The forearm of a stone-placing robot is 610 mm long from elbow to wrist pivot. Its middle is one straight member between two end fittings.

Positions from the elbow pivot:
- The elbow fitting's shoulder is at 36 mm, the wrist fitting's at 470 mm.
- Each fitting enters the member with a tongue 11.7 mm square and 40 mm long. It has two M3 threads, 10 and 30 mm from its shoulder, that face the arm's outer side.

What it must stand:
- in use, 70 g at the wrist, with under 0.5 mm of sag from it;
- a hand that stops the arm, 38 N sideways at the wrist;
- indoor use, in reach of visitors.

The elbow's motor carries its weight. 20 are needed a year.

Low weight and little sag call for a hollow section, and the square tongues call for a square one. Drawn 6061-T6 tube, 15 mm square with 1.5 mm walls, has a 12 mm opening. That leaves 0.15 mm round each tongue for adhesive.

The piece is sawn to 434 mm and weighs about 95 g. With 0.7 N at the wrist, 574 mm from the elbow fitting, it sags 0.7 x 574³ / (3 x 69,000 x 2490) = 0.26 mm.

A hand's 38 N gives 21 N m at the first screw hole. With the hole taken off, the tube's section modulus is about 280 mm³, so the stress is near 76 MPa, well below the alloy's yield.

Four 3.4 mm holes go through the outer wall only. The screws hold the joint while the adhesive sets and secure it afterwards. The opposite wall stays whole.

The part in CadQuery (millimetres):

```python
"""Forearm tube."""

import cadquery as cq

CLEAR = {3: 3.4, 4: 4.5, 5: 5.5, 6: 6.6, 8: 9}
TUBE_W = 15
TUBE_T = 1.5
TUBE_FROM = 36
TUBE_TO = 470
TUBE_SCREWS = (10, 30)
TUBE_R = 0.3


def level(z):
    return cq.Workplane("XY", origin=(0, 0, z))


def drill(body, face, points, d, depth=400):
    """Holes from face into the piece."""
    return body.cut(face.pushPoints(points).circle(d / 2).extrude(-depth))


TUBE_HOLES = [(x, 0) for s in TUBE_SCREWS for x in (TUBE_FROM + s, TUBE_TO - s)]

profile = (
    cq.Sketch()
    .rect(TUBE_W, TUBE_W)
    .vertices()
    .fillet(TUBE_R)
    .reset()
    .rect(TUBE_W - 2 * TUBE_T, TUBE_W - 2 * TUBE_T, mode="s")
)

tube = (
    cq.Workplane("YZ", origin=(TUBE_FROM, 0, 0))
    .placeSketch(profile)
    .extrude(TUBE_TO - TUBE_FROM)
)
tube = drill(tube, level(TUBE_W / 2), TUBE_HOLES, CLEAR[3], TUBE_T)

result = tube
```
